Where a 32 mm cable leaves the tail of a charging gun, a flexible collar has to close the gap round it and soften the bend at the edge. The gun's housing is in two halves that close round the collar; together they form a 36 mm hole in an end wall 3 mm thick, with a flat face at least 44 mm across outside and the first inner rib 7.2 mm in from that face. The cable's pull is taken further inside, but the cable swings with every use, in sun and rain from -25 to +45 °C, and four guns on each of 500 chargers call for 2000 collars a year.

The two halves of the housing can trap the boot, so it holds itself by shape: a 36 mm neck, 3 mm long, lies in the end wall between a 38 mm flange inside and a 42 mm shoulder outside. The flange is 3 mm thick and ends 1.2 mm short of the first rib. The shoulder covers the hole's edge by 3 mm all round, against rain.

Outside, the boot tapers over 18 mm from 42 to 35 mm. Its wall falls from 5.5 to 2 mm, so the support fades out along the cable instead of ending at a hard edge. The bore is 31 mm, 1 mm less than the jacket. A bore of the jacket's own size would have no squeeze: on a jacket 0.5 mm under size, a gap of 0.25 mm would stay open to the rain all round. The 31 mm bore is still stretched by 0.5 mm on that jacket. On a full 32 mm jacket the neck swells to about 36.9 mm, so the two halves press it tight in their 36 mm hole.

EPDM withstands sunlight and ozone and stays flexible in frost. The boot is moulded in a tool that opens across its axis, which frees the groove at the neck, while a mandrel drawn out along the axis leaves the bore.

The model, in OpenSCAD:

```openscad
// Cable boot.

$fn = 180;

GUN_CABLE_D = 32;
SHELL_WALL = 3;
BOOT_L = 18;
BOOT_NECK = 36;
BOOT_SQUEEZE = 1;  // the bore is this much smaller than the jacket

jacket = GUN_CABLE_D / 2;
bore = jacket - BOOT_SQUEEZE / 2;
neck = BOOT_NECK / 2;

rotate_extrude()
    polygon([
        [bore, -6],
        [neck + 1, -6],
        [neck + 1, -SHELL_WALL],
        [neck, -SHELL_WALL],
        [neck, 0],
        [neck + 3, 0],
        [jacket + 1.5, BOOT_L],
        [bore, BOOT_L]
    ]);
```
